In a powered sit-to-stand rig this link holds the driven knee, takes its whole 420 N m and must stop it at -2 and 89 degrees from level. Taking the knee axis as datum, a gear housing 81 mm across bolts to its outer face with eight M5 on a 72 mm circle, starting at 22.5 degrees, and two 5 mm dowels at top and bottom of that circle; through it turns a hub with a 44 mm neck and two opposite lugs, 59 mm across, 40 degrees wide and 11.7 mm long, which lie level at zero, and a 13 mm sleeve on the moving thigh link circles at 52 mm radius as a second stop at 90 degrees. Below, it slides from 55 mm down to 26 mm up on a 50 mm wide bar with a groove 20 mm wide and 3.4 mm deep, clamped by two M6 screws 195 and 245 mm under the axis; a switch bracket needs two M3 threads on a 77 mm circle, straight ahead and 45 degrees above that, and two links are made a year.

All the knee's torque enters at the head and leaves through the sliding joint. I choose S355 plate, laser-cut to outline, then milled to a 12.7 mm bar with a tongue 19.9 mm wide and 3.18 mm high left standing. Tongue, slot and housing holes come from one set-up, which keeps them in line.

The head is 86 mm across with a 60 mm bore. Two lugs left in the bore reach in to 48 mm and span 109 to 158 degrees and the opposite arc, so the hub's lugs meet them at -2 and 89 degrees. They bear with about 195 MPa at 420 N m. Their roots have a 2 mm radius, since they lie in the ring that carries the torque.

An ear in front of the axis meets the sleeve at 90 degrees. The 50 mm bar sees about 94 MPa at a spare 4 mm hole, its weakest section. The 6.6 mm slot's ends limit the height travel.

The model, in CadQuery:

```python
"""Left upper shank."""

import math
import cadquery as cq

CLEAR = {3: 3.4, 4: 4.5, 5: 5.5, 6: 6.6, 8: 9.0}
LEAD_IN = 0.5
DOWEL_SLIP = 0.03
KNEE_Z = 526
KNEE_STOPS = (-2, 89)
SHANK_RANGE = (-55, 26)
SHANK_W, SHANK_T = 50, 12.7
TONGUE_W, TONGUE_H, TONGUE_TOP = 19.9, 3.18, -115
CLAMP_Z = (281, 331)
SLOT_W = CLEAR[6]
SLOT_PLAY = (SLOT_W - 6) / 2
SHANK_SLOT = (CLAMP_Z[0] - KNEE_Z - SHANK_RANGE[1] + SLOT_PLAY, CLAMP_Z[1] - KNEE_Z - SHANK_RANGE[0] - SLOT_PLAY)
UPPER_L, HEAD_R, NECK_R = 282, 43, 15
EAR_BACK, EAR_FRONT, EAR_LOW, EAR_HIGH = -6.5, -23, 52, 56
SPARE_HOLE = (-16, -103)
HEAD_BORE, HEAD_LUG_D = 60, 48  # two lugs in the left head's bore stop the knee at both ends
HEAD_LUG_R = 2  # the lugs' roots lie in the ring that carries the knee's torque
HUB_LUG_ANGLE = 40
HOUSING_PCD = 72
STRIP_PCD = 77


def circle_of(pcd, angles):
    return [(pcd / 2 * math.cos(math.radians(a)), pcd / 2 * math.sin(math.radians(a))) for a in angles]


HOUSING_SCREWS = circle_of(HOUSING_PCD, [22.5 + 45 * k for k in range(8)])
HOUSING_DOWELS = circle_of(HOUSING_PCD, (90, 270))
STRIP_SCREWS = circle_of(STRIP_PCD, (180, 135))


def upper_shank_blank():
    neck = math.sqrt(HEAD_R**2 - (SHANK_W / 2) ** 2)
    shank = cq.Workplane("XY").box(SHANK_W, UPPER_L, SHANK_T, centered=(True, False, False)).translate((0, -UPPER_L, 0))
    ear = (
        cq.Workplane("XY")
        .polyline([(EAR_FRONT, 0), (EAR_BACK, 0), (EAR_BACK, EAR_HIGH), (EAR_FRONT, EAR_LOW)])
        .close()
        .extrude(SHANK_T)
    )
    return (
        cq.Workplane("XY")
        .circle(HEAD_R)
        .extrude(SHANK_T)
        .union(shank)
        .edges("|Z")
        .edges(cq.selectors.BoxSelector((-SHANK_W / 2 - 1, -neck - 1, -1), (SHANK_W / 2 + 1, -neck + 1, SHANK_T + 1)))
        .fillet(NECK_R)
        .union(ear)
    )


def upper_shank():
    """The left bar without the holes of its head; its inner face is z = 0, and the tongue stands below it."""
    tongue = (
        cq.Workplane("XY")
        .box(TONGUE_W, UPPER_L + TONGUE_TOP, TONGUE_H, centered=(True, False, False))
        .translate((0, -UPPER_L, -TONGUE_H))
    )
    slot = (
        cq.Workplane("XY")
        .pushPoints([(0, sum(SHANK_SLOT) / 2)])
        .slot2D(SHANK_SLOT[1] - SHANK_SLOT[0] + SLOT_W, SLOT_W, 90)
        .extrude(SHANK_T, both=True)
    )
    spare = cq.Workplane("XY").pushPoints([SPARE_HOLE]).circle(4 / 2).extrude(SHANK_T, both=True)
    return upper_shank_blank().union(tongue).cut(slot).cut(spare)


def head_window():
    """The left head's bore, whose two lugs leave the hub's lugs just the knee's travel."""
    start, end = KNEE_STOPS[1] + HUB_LUG_ANGLE / 2, 180 + KNEE_STOPS[0] - HUB_LUG_ANGLE / 2
    middle = (start + end) / 2
    bore = circle_of(HEAD_BORE, (end - 180, middle - 90, start, end, middle + 90, start + 180))
    lugs = circle_of(HEAD_LUG_D, (start, middle, end, start + 180, middle + 180, end + 180))
    between = (HEAD_BORE + HEAD_LUG_D) / 4
    window = (
        cq.Workplane("XY")
        .moveTo(*bore[0])
        .threePointArc(bore[1], bore[2])
        .lineTo(*lugs[0])
        .threePointArc(lugs[1], lugs[2])
        .lineTo(*bore[3])
        .threePointArc(bore[4], bore[5])
        .lineTo(*lugs[3])
        .threePointArc(lugs[4], lugs[5])
        .close()
        .extrude(SHANK_T, both=True)
    )
    return (
        window.edges("|Z")
        .filter(lambda e: math.hypot(e.Center().x, e.Center().y) < between)
        .fillet(LEAD_IN)
        .edges("|Z")
        .filter(lambda e: math.hypot(e.Center().x, e.Center().y) > HEAD_BORE / 2 - 0.01)
        .fillet(HEAD_LUG_R)
    )


bar = upper_shank().cut(head_window())
for places, d in ((HOUSING_SCREWS, CLEAR[5]), (HOUSING_DOWELS, 5 + DOWEL_SLIP), (STRIP_SCREWS, 3)):
    bar = bar.cut(cq.Workplane("XY").pushPoints(places).circle(d / 2).extrude(SHANK_T, both=True))

result = bar
```
